Technicians open a delivery robot from behind, through this panel. It covers the back from 98 to 579 mm above the floor, between side shells that end 196 mm off the middle, and belongs to the fire enclosure. Two uprights have their rear faces 170 mm behind the drive axle, with M4 threads at ±182 across, 331 and 558 up; the body's outer surface is 261 to 269 mm back in the middle, and about 230 mm at those threads. The panel carries a 20 mm main switch, a 16 mm rotary switch and a 16 mm charge socket, which guests shouldn't see or touch, behind a separate flap of 96 x 98 mm held by two pegs in 13 mm grommets. Fresh air for a bay's fan has to reach two 40 mm holes in a metal tray inside, at ±133 across and 508 up. Make it for 3,000 robots a year.

For quick access this panel has just four screws, driven from outside. The uprights lie about 60 mm inside the surface there, so each screw sits at the bottom of a deep well whose 2 mm floor bears on the upright. The wells start at 10.5 mm and widen by 1 degree of draft, which lets their mould pins out and guides the driver.

The switches and the socket sit side by side, 30 mm apart, in a pocket with its floor 244 mm behind the axle, about 23 mm below the surface. It has holes of 20.2 and 16.2 mm for them and two of 13 mm for the flap's grommets. The flap then closes it flush.

Wells, pocket and vents all face backward, so one plain pull forms them in flame-retardant ABS with a 3 mm wall. Each vent is a field of 37 holes of 2.8 mm, which lets the fan breathe but keeps fingers out.

CAD program (FreeCAD, mm):

```python
"""Lower back panel."""

import math
import FreeCAD as App
import Part
from FreeCAD import Vector

SIDES = (1, -1)  # left, right
DRAFT = 1
WALL = 3
SEAM = 0.6
SCREEN_SLOPE = 25
SCREEN = App.Placement(Vector(0, -40, 1029), App.Rotation(Vector(1, 0, 0), SCREEN_SLOPE))
BODY_ROWS = [
    (-266, 50, 266, 50, 223, 3.8),
    (-269, 150, 269, 150, 226, 3.8),
    (-270, 250, 269, 250, 229, 3.8),
    (-259, 410, 267, 410, 229.5, 3.8),
    (-244, 580, 261, 580, 229.5, 3.8),
    (-229, 720, 254, 730, 229.5, 3.8),
    (-220, 810, 245, 880, 227, 3.8),
    (-213, 848, 190, 975, 223, 3.7),
]
CROWN_ROWS = [
    (-70, -215, 181, 218, 3.5, 3.1),
    (-42, -189, 177, 212, 3.4, 3.1),
    (-20, -166, 162, 203, 3.4, 3.2),
    (-5, -141, 139, 192, 3.5, 3.4),
    (0, -117, 117, 180, 3.6, 3.6),
]
BACK_SEAM_X = 196
BACK_SEAM_Z = 579
SKIRT_SIDE = [(140, 70), (168, 98)]  # the last number is the height where the skirt under this panel ends
VENT_X = 133
VENT_Z = 508
BACK_SCREW_X = 182
BACK_SCREW_Z = (331, 558)
FLAP = (96, 98, 36)  # width, height, corner
FLAP_Z = 363
FLAP_FLOOR_Y = 244
WELL_D, WELL_WALL = 10.5, 2
GROMMET_HOLE = 13
SHELL_HOLE = 5.2
REAR_Y = 170
AFT = Vector(0, 1, 0)
FORE = Vector(0, -1, 0)


def tan(degrees):
    return math.tan(math.radians(degrees))


def block(x, y, z):
    return Part.makeBox(x[1] - x[0], y[1] - y[0], z[1] - z[0], Vector(x[0], y[0], z[0]))


def holes(points, way, d, depth=8):
    """Cylinders to cut, from just over each point to depth under it; a screw's head lies on the way's side."""
    return [Part.makeCylinder(d / 2, depth + 0.5, p + way * 0.5, way * -1) for p in points]


def well(seat, length, grow):
    """A screw well that opens aft from its seat, grown by part of its wall."""
    r = WELL_D / 2 + grow
    return Part.makeCone(r, r + length * tan(DRAFT), length, seat - AFT * grow, AFT)


def perforation(center, rings, pitch):
    """Points of a hexagonal field of holes."""
    span = range(-rings, rings + 1)
    cells = [(i + j / 2, j * math.sqrt(3) / 2) for i in span for j in span if abs(i + j) <= rings]
    return [center + Vector(pitch * u, 0, pitch * v) for u, v in cells]


RING_STEPS = 20


def half_ring(row):
    """Points of a superellipse from its front round the left to its rear, and one more at each end."""
    front, rear, half = Vector(0, *row[0:2]), Vector(0, *row[2:4]), row[4]
    points = []
    for k in range(-1, RING_STEPS + 2):
        s, c = math.sin(math.pi * k / RING_STEPS), math.cos(math.pi * k / RING_STEPS)
        n = row[5] if c > 0 else row[-1]
        q = (abs(s) ** n + abs(c) ** n) ** (-1 / n)
        p = (front + rear) * 0.5 + (front - rear) * (q * c / 2)
        points.append(p + Vector(half * q * s, 0, 0))
    return points


def spline(points, tangents):
    """A cubic spline through points one parameter step apart, with the exact tangents at its ends."""
    first = points[0] + tangents[0] * (1 / 3)
    last = points[-1] - tangents[1] * (1 / 3)
    poles = [p * 6 for p in points[1:-1]]
    poles[0] = poles[0] - first * 1.5
    poles[-1] = poles[-1] - last * 1.5
    pivots = [3.5] + [4.0] * (len(poles) - 2) + [3.5]
    for k in range(1, len(poles)):
        poles[k] = poles[k] - poles[k - 1] * (1 / pivots[k - 1])
        pivots[k] -= 1 / pivots[k - 1]
    poles[-1] = poles[-1] * (1 / pivots[-1])
    for k in range(len(poles) - 2, -1, -1):
        poles[k] = (poles[k] - poles[k + 1]) * (1 / pivots[k])
    knots = [float(k) for k in range(len(points))]
    mults = [4] + [1] * (len(points) - 2) + [4]
    curve = Part.BSplineCurve()
    curve.buildFromPolesMultsKnots([points[0], first, *poles, last, points[-1]], mults, knots, False, 3)
    return curve.toShape()


def ring_wire(points, guide):
    ends = [(guide[2] - guide[0]) * 0.5, (guide[-1] - guide[-3]) * 0.5]
    other = [Vector(-p.x, p.y, p.z) for p in reversed(points)]
    return Part.Wire([spline(points, ends), spline(other, ends[::-1])])


def lofted(rows, inset):
    """The solid through the rings, with its surface moved inward by inset."""
    net, wires = [half_ring(row) for row in rows], []
    for i, ring in enumerate(net):
        square = Vector(1, 0, 0).cross(ring[-2] - ring[1]).normalize()
        points = []
        for k in range(1, RING_STEPS + 2):
            along = (ring[k + 1] - ring[k]).normalize() + (ring[k] - ring[k - 1]).normalize()
            rises = [(net[j + 1][k] - net[j][k]).normalize() for j in (i - 1, i) if 0 <= j < len(net) - 1]
            normal = along.cross(sum(rises, Vector())).normalize()
            if i == len(net) - 1:
                normal = square
            elif len(rises) == 1:
                lean = normal.dot(square)
                normal = (normal - square * lean) * (1 / (1 - lean ** 2))
            points.append(ring[k] - normal * inset)
        wires.append(ring_wire(points, ring))
    return Part.makeLoft(wires, True, False, False, 8)


def body_rings():
    """The body's and the crown's rings, faired into one even run."""
    rows = [(*row, row[-1]) for row in BODY_ROWS]
    for height, front, rear, *shape in CROWN_ROWS:
        f, r = (SCREEN.multVec(Vector(0, v, height)) for v in (front, rear))
        rows.append((f.y, f.z, r.y, r.z, *shape))
    for _ in range(2):
        mids = [[(u + v) / 2 for u, v in zip(a, b)] for a, b in zip(rows, rows[1:])]
        kept = [[(u + 6 * v + w) / 8 for u, v, w in zip(*three)] for three in zip(rows, rows[1:], rows[2:])]
        rows = [rows[0], *(row for pair in zip(mids, [*kept, rows[-1]]) for row in pair)]
    return rows


def skin(inset=0):
    return lofted(body_rings(), inset)


def panel(region):
    """The part of the body's wall that lies in a region."""
    return skin().common(region).cut(skin(WALL))


def flap_outline(grow, y):
    """The charge flap's outline, grown, at y."""
    r = FLAP[2] + grow
    a, b = FLAP[0] / 2 - FLAP[2], FLAP[1] / 2 - FLAP[2]
    corners = []
    for k, (u, v) in enumerate([(a, b), (-a, b), (-a, -b), (a, -b)]):
        angles = [math.radians(90 * k + turn) for turn in (0, 45, 90)]
        corners.append([Vector(u + r * math.cos(t), y, FLAP_Z + v + r * math.sin(t)) for t in angles])
    edges = []
    for corner, following in zip(corners, corners[1:] + corners[:1]):
        edges.append(Part.Arc(*corner).toShape())
        edges.append(Part.LineSegment(corner[2], following[0]).toShape())
    return Part.Wire(edges)


def flap_plug(grow, y0, y1, draft):
    """The charge flap's outline, grown, from y0 outward."""
    outer = grow + (y1 - y0) * tan(draft)
    return Part.makeLoft([flap_outline(grow, y0), flap_outline(outer, y1)], True, True)


BACK_SCREWS = [Vector(s * BACK_SCREW_X, REAR_Y + WELL_WALL, z) for s in SIDES for z in BACK_SCREW_Z]
FLAP_GROMMETS = [Vector(0, FLAP_FLOOR_Y - WELL_WALL, FLAP_Z + s * 32) for s in SIDES]
MAIN_SWITCH, FREEWHEEL_SWITCH, CHARGE_SOCKET = (Vector(30 * k, FLAP_FLOOR_Y, FLAP_Z) for k in (1, 0, -1))


def back_wall(low, high):
    half = BACK_SEAM_X - SEAM
    return panel(block((-half, half), (100, 300), (low, high)))


def vents():
    """The holes of the two vents of the lower bay."""
    return holes([p for s in SIDES for p in perforation(Vector(s * VENT_X, 280, VENT_Z), 3, 5)], AFT, 2.8, 60)


def back_hollows(grow):
    pocket = flap_plug(grow, FLAP_FLOOR_Y - grow, 320, DRAFT)
    return [pocket, *(well(seat, 150, grow) for seat in BACK_SCREWS)]


back = back_wall(SKIRT_SIDE[1][1] + SEAM, BACK_SEAM_Z)
middle = skin(WALL / 2)
back = back.fuse([hollow.common(middle) for hollow in back_hollows(WELL_WALL)])
back = back.cut(back_hollows(0))
back = back.cut(
    holes(BACK_SCREWS, AFT, SHELL_HOLE)
    + holes(FLAP_GROMMETS, FORE, GROMMET_HOLE)
    + holes([MAIN_SWITCH], AFT, 20.2)
    + holes([FREEWHEEL_SWITCH, CHARGE_SOCKET], AFT, 16.2)
    + vents()
)

result = back
Part.show(result)
```
